This is the fixed core of a small brushless motor whose rotor turns round the outside. 1,600 a year.

Heights are from the arm that it stands on, radii from the shaft's axis. Two ball bearings, 3 × 7 × 3 mm, occupy 1.9 to 4.9 and 6.4 to 9.4 mm. The upper one goes in from above, the lower from below. A wound stator with a 9 mm bore sits round this part from 5.9 to 9.4 mm, and must be fixed for good. Its windings hang down to 4.5 mm and start 5.5 mm from the axis. Three leads come down 8.9 mm out on one side, within 2.2 mm of the centreline.

Four M2 screws come up through the arm on a 12 mm circle, 45 degrees either side of the leads' direction, and reach 3 mm high. The rotor pulls up with 6 N and turns at 36,000 rpm, so the bearings must be in line. Dust and hard landings are normal.

Bearing alignment comes first, so both seats are turned in one chucking. They are bored to 6.99 mm for a press fit. Between them a land of 6.2 mm bore, 1.5 mm long, stops each bearing at its height and touches only the outer rings.

The column is 8.96 mm across, which leaves a glue film of 0.02 mm a side in the stator. Its wall round the upper bearing is just under 1 mm; I use 7075-T6 for strength there. A 9.8 mm shoulder sets the stator's height and stays inside the windings.

Below, two crossed bars 4.4 mm wide form four feet, milled after turning. They are 3.2 mm thick, so the screws use 3 mm of thread and the windings still clear the feet by 1.3 mm. Each screw carries only 1.5 N of thrust. The leads come down in the open space between two feet.

The model, in CadQuery:

```python
"""Motor base."""

import math
import cadquery as cq

MOTOR_PCD = 12
FOOT_D, FOOT_H, BASE_HUB_D, SHOULDER_D, COLUMN_D = 4.4, 3.2, 10.6, 9.8, 9
BEARING_W = 3
BEARING_SEAT = 6.99
BEARING_LAND = 6.2
STATOR_H = 3.5
STATOR_Z = 5.9
COLUMN_TOP = STATOR_Z + STATOR_H
BEARING_Z = (1.9, COLUMN_TOP - BEARING_W)
GLUE = 0.02
LEAD_IN = 0.2


def polar(r, angle):
    return r * math.cos(math.radians(angle)), r * math.sin(math.radians(angle))


def turned(profile):
    """A half section through (radius, z), revolved about z."""
    return cq.Workplane("XZ").polyline(profile).close().revolve(360, (0, 0, 0), (0, 1, 0))


MOTOR_FEET = [polar(MOTOR_PCD / 2, 45 + 90 * k) for k in range(4)]

seat, land, low = BEARING_SEAT / 2, BEARING_LAND / 2, BEARING_Z[0] + BEARING_W
column = COLUMN_D / 2 - GLUE

base = cq.Workplane("XY").circle(BASE_HUB_D / 2).extrude(FOOT_H)
for angle in (45, 135):
    base = base.union(cq.Workplane("XY").slot2D(MOTOR_PCD + FOOT_D, FOOT_D, angle).extrude(FOOT_H))
base = (
    base.edges("|Z")
    .filter(lambda e: abs(math.hypot(e.Center().x, e.Center().y) - BASE_HUB_D / 2) < 0.01 and abs(e.Center().y) > 0.01)
    .fillet(1.6)
)

base = base.union(turned([(0, FOOT_H), (SHOULDER_D / 2, FOOT_H), (SHOULDER_D / 2, STATOR_Z), (column, STATOR_Z), (column, COLUMN_TOP - LEAD_IN),
                          (column - LEAD_IN, COLUMN_TOP), (0, COLUMN_TOP)]))
base = base.cut(turned([(0, 0), (seat + LEAD_IN, 0), (seat, LEAD_IN), (seat, low), (land, low), (land, BEARING_Z[1]), (seat, BEARING_Z[1]),
                        (seat, COLUMN_TOP - LEAD_IN), (seat + LEAD_IN, COLUMN_TOP), (0, COLUMN_TOP)]))
base = base.cut(cq.Workplane("XY").pushPoints(MOTOR_FEET).circle(2 / 2).extrude(COLUMN_TOP))

result = base
```
